Body of an air-driven welding-wire cutter, tying the cylinder to the fixed cutting edge. Datum: middle of its rear lower edge; x forward, y to the far side, z up.

- Cradle: M6 screws from below at x 8.5, y ±16.
- Cylinder on the rear face, axis at z 41: M8 bolts at y ±30, z 11, each through a pressed-in sleeve, 11.04 diameter, 4 long.
- Slide: 38.06 wide, 12.27 thick, sole at z 21. Its insert reaches x 57.05, and 58.25 for an instant after a cut, when the cylinder's bumper gives 1.1 and the rod's coupler 0.1.
- Two keepers above it, x 0 to 47, leaving 0.04 play; M6 screws at x 7.6 and 39.4, y ±26.
- Fixed insert: 19.05 square, underside at z 40, cutting edge at x 54.95, M6 screw at x 64.6. The cut pushes it forward with up to 2,070 N.
- Offcuts of 1.6 mm wire fall out below; jams are cleared from the near side.
- M6 grease nipple, near side, x 23.5, z 28.
- M5 pointer on top at x 78.5, y 28.6.

The block closes the force loop between cylinder and fixed edge, so it is one piece of pre-hardened 42CrMo4, milled and blackened.

Three heights decide how the edges and the slide fit: channel floor at 21, keeper seat at 33.31 and anvil at 40. One cutter finishes them in one set-up. The channel is 38.1 wide, 0.04 more than the slide.

A shoulder at x = 74 takes the push on the insert. A shallow groove at its foot clears the insert's rear edge.

The anvil stops at x = 60.2. That leaves 3.15 mm ahead of the moving insert at the end of its stroke, and 1.95 mm while the bumper gives, so a 1.6 mm offcut stays free. An anvil that ended at x = 59.4 would leave only 1.15 mm there, 0.45 mm too little, and the offcut would be nipped. Beside the insert screw's thread 1.4 mm of steel remains. A slot from the anvil back to x = 47 goes right through the block, and a window 25.4 deep opens it to the near side. The window ends at x = 64.3, where its rounded top corner runs out at the anvil's foot; if it ended at x = 63.5, the corner would leave a feather of steel 0.08 mm thick there. The far wall beside the slot stays 18.5 mm thick to carry the pull.

The sleeves' seats are 11 mm across and 4.5 deep, with the M8 threads behind them.

CAD program (FreeCAD, mm):

```python
"""Cutter block. Here x runs to the rear, so the brief's x 74 is -74."""

import math
import FreeCAD as App
import Part
from FreeCAD import Vector

M5 = (5, 0.8, 4.2)
M6 = (6, 1, 5)
M8 = (8, 1.25, 6.8)
DRILL_POINT = 118
BLOCK_SCREWS = [(-8.5, -16), (-8.5, 16)]
INSERT_W = 19.05
INSERT_T = 6.35
DRAW_IN = 0.1
SHEAR_PLAY = 0.04
SHIM_T = 0.3
BLOCK_L = 83
BLOCK_W = 76.2
BLOCK_H = 44.8
AXIS_H, SHEAR_H = 41, 40
SHOULDER_X, ANVIL_X = -74, -60.2  # the anvil's end leaves a 1.6 mm offcut free while the cylinder's bumper gives
KEEPER_L = 47
KEEPER_PITCH = 31.75
KEEPER_SCREW_Y = 26
KEEPER_SEAT_H = SHEAR_H - INSERT_T - SHIM_T - SHEAR_PLAY
KEEPER_SCREWS = [(-KEEPER_L / 2 + i * KEEPER_PITCH / 2, j * KEEPER_SCREW_Y) for j in (-1, 1) for i in (-1, 1)]
CHANNEL_W, CHANNEL_FLOOR = 38.1, 21
CHANNEL_LEAD_IN = 0.5
WINDOW_X, WINDOW_FLOOR, WINDOW_DEPTH, WINDOW_R = -64.3, 8, 25.4, 4.1  # its top corner runs out at the anvil's foot
DROP_R = 4.2  # the offcut falls through a slot from the anvil to the keepers, and from the window to the far wall
DROP_Y = (WINDOW_DEPTH - BLOCK_W / 2 - DROP_R, CHANNEL_W / 2 + CHANNEL_LEAD_IN)
ANVIL_RELIEF_W, ANVIL_RELIEF_DEPTH = 2.381, 0.5  # clears the fixed insert's rear edge
NIPPLE_X, NIPPLE_H, GREASE_D = -KEEPER_L / 2, 28, 4
M6_HOLE, BOLT_HOLE, NIPPLE_HOLE, POINTER_HOLE = (12, 14.5), (12.5, 16), (7, 9), (10, 12)  # thread and drill depth
LOCATOR_D = 11
LOCATOR_LEAD_IN = 0.3
LOCATOR_SEAT_DEPTH = 4.5
FIXED_INSERT_X = SHOULDER_X + INSERT_W / 2
FIXED_SCREW_X = FIXED_INSERT_X - DRAW_IN
BOLT_PITCH = 60
BOLTS = [(j * BOLT_PITCH / 2, k * BOLT_PITCH / 2) for k in (-1, 1) for j in (-1, 1)]
POINTER_X, POINTER_Y = (SHOULDER_X - BLOCK_L) / 2, 28.6

ORIGIN, X_AXIS, Y_AXIS, Z_AXIS = Vector(0, 0, 0), Vector(1, 0, 0), Vector(0, 1, 0), Vector(0, 0, 1)


def polygon(points):
    return Part.Face(Part.makePolygon(points + points[:1]))


def half_section(points):
    """A closed (radius, z) outline, to revolve about Z."""
    return polygon([Vector(r, 0, z) for r, z in points])


def point_depth(d):
    return d / 2 / math.tan(math.radians(DRILL_POINT / 2))


def tapped_hole(thread, depths):
    """A blind tapped hole from z = 0 down, with its lead-in."""
    (d, _, drill), (tapped, drilled) = thread, depths
    section = half_section([(0, 0), (d / 2 + 0.2, 0), (d / 2, -0.2), (d / 2, -tapped), (drill / 2, -tapped),
                            (drill / 2, -drilled), (0, -drilled - point_depth(drill))])
    return section.revolve(ORIGIN, Z_AXIS, 360)


def plain_hole(d, depth, lead_in):
    """A flat-bottomed hole from z = 0 down, with its chamfer."""
    section = half_section([(0, 0), (d / 2 + lead_in, 0), (d / 2, -lead_in), (d / 2, -depth), (0, -depth)])
    return section.revolve(ORIGIN, Z_AXIS, 360)


ANVIL_RELIEF_X = SHOULDER_X + ANVIL_RELIEF_W / 2

half, mouth = CHANNEL_W / 2, KEEPER_SEAT_H - CHANNEL_LEAD_IN

profile = [(-BLOCK_L, 0), (0, 0), (0, KEEPER_SEAT_H), (ANVIL_X, KEEPER_SEAT_H), (ANVIL_X, SHEAR_H), (SHOULDER_X, SHEAR_H),
           (SHOULDER_X, BLOCK_H), (-BLOCK_L, BLOCK_H)]
part = polygon([Vector(x, -BLOCK_W / 2, z) for x, z in profile]).extrude(Vector(0, BLOCK_W, 0))

# keeper channel
profile = [(-half, CHANNEL_FLOOR), (half, CHANNEL_FLOOR), (half, mouth), (half + CHANNEL_LEAD_IN, KEEPER_SEAT_H),
           (-half - CHANNEL_LEAD_IN, KEEPER_SEAT_H), (-half, mouth)]
channel = polygon([Vector(0, y, z) for y, z in profile]).extrude(Vector(-KEEPER_L - DROP_R, 0, 0))
part = part.cut(channel)

# window, with a sharp top corner at the keepers
window = Part.makeBox(-KEEPER_L - WINDOW_X, WINDOW_DEPTH, KEEPER_SEAT_H - WINDOW_FLOOR,
                      Vector(WINDOW_X, -BLOCK_W / 2, WINDOW_FLOOR))
middle = (WINDOW_DEPTH - BLOCK_W) / 2
corners = [e for e in window.Edges if abs(e.CenterOfMass.y - middle) < 0.01
           and (e.CenterOfMass.x < -KEEPER_L - 1 or e.CenterOfMass.z < KEEPER_SEAT_H - 1)]
part = part.cut(window.makeFillet(WINDOW_R, corners))

# drop slot
drop = Part.makeBox(-KEEPER_L - ANVIL_X, DROP_Y[1] - DROP_Y[0], KEEPER_SEAT_H, Vector(ANVIL_X, DROP_Y[0], 0))
corners = [e for e in drop.Edges if abs(e.CenterOfMass.z - KEEPER_SEAT_H / 2) < 0.01]
part = part.cut(drop.makeFillet(DROP_R, corners))

# anvil relief
r, end = ANVIL_RELIEF_W / 2, INSERT_W / 2
a = Vector(ANVIL_RELIEF_X + r, -end, SHEAR_H)
b = Vector(ANVIL_RELIEF_X + r, end, SHEAR_H)
c = Vector(SHOULDER_X, end, SHEAR_H)
d = Vector(SHOULDER_X, -end, SHEAR_H)
outline = Part.Wire([
    Part.LineSegment(a, b).toShape(),
    Part.Arc(b, Vector(ANVIL_RELIEF_X, end + r, SHEAR_H), c).toShape(),
    Part.LineSegment(c, d).toShape(),
    Part.Arc(d, Vector(ANVIL_RELIEF_X, -end - r, SHEAR_H), a).toShape(),
])
part = part.cut(Part.Face(outline).extrude(Vector(0, 0, -ANVIL_RELIEF_DEPTH)))

# holes
holes = [tapped_hole(M6, M6_HOLE).translated(Vector(x, y, KEEPER_SEAT_H)) for x, y in KEEPER_SCREWS]
holes.append(tapped_hole(M6, M6_HOLE).translated(Vector(FIXED_SCREW_X, 0, SHEAR_H)))
for x, y in BLOCK_SCREWS:
    holes.append(tapped_hole(M6, M6_HOLE).rotated(ORIGIN, X_AXIS, 180).translated(Vector(x, y, 0)))
for y, z in BOLTS[:2]:
    locator = plain_hole(LOCATOR_D, LOCATOR_SEAT_DEPTH, LOCATOR_LEAD_IN)
    holes.append(locator.rotated(ORIGIN, Y_AXIS, 90).translated(Vector(0, y, AXIS_H + z)))
    bolt = tapped_hole(M8, BOLT_HOLE)
    holes.append(bolt.rotated(ORIGIN, Y_AXIS, 90).translated(Vector(-LOCATOR_SEAT_DEPTH, y, AXIS_H + z)))
holes.append(tapped_hole(M5, POINTER_HOLE).translated(Vector(POINTER_X, POINTER_Y, BLOCK_H)))
nipple = Vector(NIPPLE_X, -BLOCK_W / 2, NIPPLE_H)
holes.append(tapped_hole(M6, NIPPLE_HOLE).rotated(ORIGIN, X_AXIS, 90).translated(nipple))
holes.append(Part.makeCylinder(GREASE_D / 2, BLOCK_W / 2, nipple, Y_AXIS))
for hole in holes:
    part = part.cut(hole)

result = part.removeSplitter()
Part.show(result)
```
